- Shuts the 236 x 46 mm wafer slit between load lock and etch chamber.
- Datum: slit centre on the chamber-side seat; x back toward the lock, y along the slit, z up. Places are for the shut gate.
- Seal: rubber bead moulded into the gate's face on a 250 x 60 mm line, corners 10; foot 3.4 wide, 1.9 deep; 0.5 proud.
- Carrier: plate at x 13.9 to 29.9, with windows 12.2 x 61 at y ±75. Each holds two 10 mm rollers, at x 21.9, z ±11.5.
- Springs on the carrier push up at y ±40, x 21.9, z 38. Fixed pads stop the gate at y ±40, x 13, z 43.
- Motion: the carrier rises with 830 N. After the pads stop the gate, it rises 7.8 mm more and must close a gap of 1.5 mm or more, with 3 mm in reserve.
- Room: x 0 to 32, 292 long.
- Load: 1.5 kN of air toward the seat.
- Vacuum, fluorine traces; 40 a year.

The bead must meet its seat square, because sliding would wear it. So the gate rises clear of the seat, stops on the pads, and is then wedged across by ramps.

The ramps lean 12° from upright. Over the last 7.8 mm they move the gate 7.8 x tan 12° = 1.7 mm, and turn 830 N into 830/tan 12° = 3.9 kN before friction and springs. They are 10.1 mm wide for the 10 mm rollers, and run on for the reserve.

The plate is 262 x 78 x 10 mm, which covers the bead's line and leaves 2.2 mm to the carrier when drawn back. Two 12 mm ribs carry the ramps and fit the windows with 0.1 mm a side. Drawn back, they clear the rear wall by 0.3 mm. Two 5 mm lugs sit between springs and pads.

It is milled from 6061 plate, with the ramps wire-cut through both ribs at once so that they match. Hard anodising resists fluorine and roller wear.

The model, in CadQuery:

```python
"""Slit gate, shut. Here x = 0 is the middle of the room and x runs toward the seat, which is at x = 16; the brief's x is 16 - x."""

import math
import cadquery as cq

SIDES = (-1, 1)  # near, far

SLIT_W, SLIT_H, SLIT_R = 236, 46, 3  # slit 200
SQUEEZED, SPREAD = 0.76, 1.35  # a groove's depth and width over the cord
SLIT_ROOM_W = 32
SLIT_RESERVE = 3
RAMP_ANGLE = 12
RAMP_L = 8
SEAT_X, GATE_T, GATE_W, GATE_Z0, GATE_Z1, GATE_BACK = SLIT_ROOM_W / 2, 10, 262, -35, 43, -14
RIB_Y = 75
RIB_T = 12
RIB_Z0 = -27
RIB_Z1 = 22
RIB_R = 4
GATE_LUG_L = 30
GATE_LUG_T = 5
AXLE_X = -5.9
AXLE_Z = 11.5
RAMP_ROLLER_D = 10
RAMP_W = RAMP_ROLLER_D + 0.1
GATE_SPRING_Y = 40
SEAL_CORD, SEAL_W, SEAL_H, SEAL_R = 2.5, SLIT_W + 14, SLIT_H + 14, SLIT_R + 7  # on the cord's middle
GROOVE_DEPTH, GROOVE_W = round(SQUEEZED * SEAL_CORD, 1), round(SPREAD * SEAL_CORD, 1)


def ramp_middle(z):
    """The middle (x, z) of the ramp in which the axle at z runs."""
    run = (SLIT_RESERVE - RAMP_L) / 2
    angle = math.radians(RAMP_ANGLE)
    return AXLE_X - run * math.sin(angle), z + run * math.cos(angle)


def seal_outline(grow):
    """The seal's rounded rectangle, wider and higher by grow."""
    return cq.Sketch().rect(SEAL_W + grow, SEAL_H + grow).vertices().fillet(SEAL_R + grow / 2)


plate = (
    cq.Workplane("YZ", origin=(SEAT_X - GATE_T, 0, 0))
    .center(0, (GATE_Z0 + GATE_Z1) / 2)
    .rect(GATE_W, GATE_Z1 - GATE_Z0)
    .extrude(GATE_T)
)

ribs = (
    cq.Workplane("YZ", origin=(GATE_BACK, 0, 0))
    .pushPoints([(s * RIB_Y, (RIB_Z0 + RIB_Z1) / 2) for s in SIDES])
    .rect(RIB_T, RIB_Z1 - RIB_Z0)
    .extrude(SEAT_X - GATE_BACK)
    .edges("|X")
    .fillet(RIB_R)
)

# between spring and pad
lugs = (
    cq.Workplane("YZ", origin=(GATE_BACK, 0, 0))
    .pushPoints([(s * GATE_SPRING_Y, GATE_Z1 - GATE_LUG_T / 2) for s in SIDES])
    .rect(GATE_LUG_L, GATE_LUG_T)
    .extrude(SEAT_X - GATE_BACK)
)

ramps = (
    cq.Workplane("XZ")
    .pushPoints([ramp_middle(s * AXLE_Z) for s in SIDES])
    .slot2D(SLIT_RESERVE + RAMP_L + RAMP_W, RAMP_W, 90 + RAMP_ANGLE)
    .extrude(GATE_W / 2, both=True)
)

groove_floor = cq.Workplane("YZ", origin=(SEAT_X - GROOVE_DEPTH, 0, 0))
groove = (
    groove_floor.placeSketch(seal_outline(GROOVE_W))
    .extrude(GROOVE_DEPTH)
    .cut(groove_floor.placeSketch(seal_outline(-GROOVE_W)).extrude(GROOVE_DEPTH))
)

gate = plate.union(ribs).union(lugs).cut(ramps).cut(groove)

result = gate
```
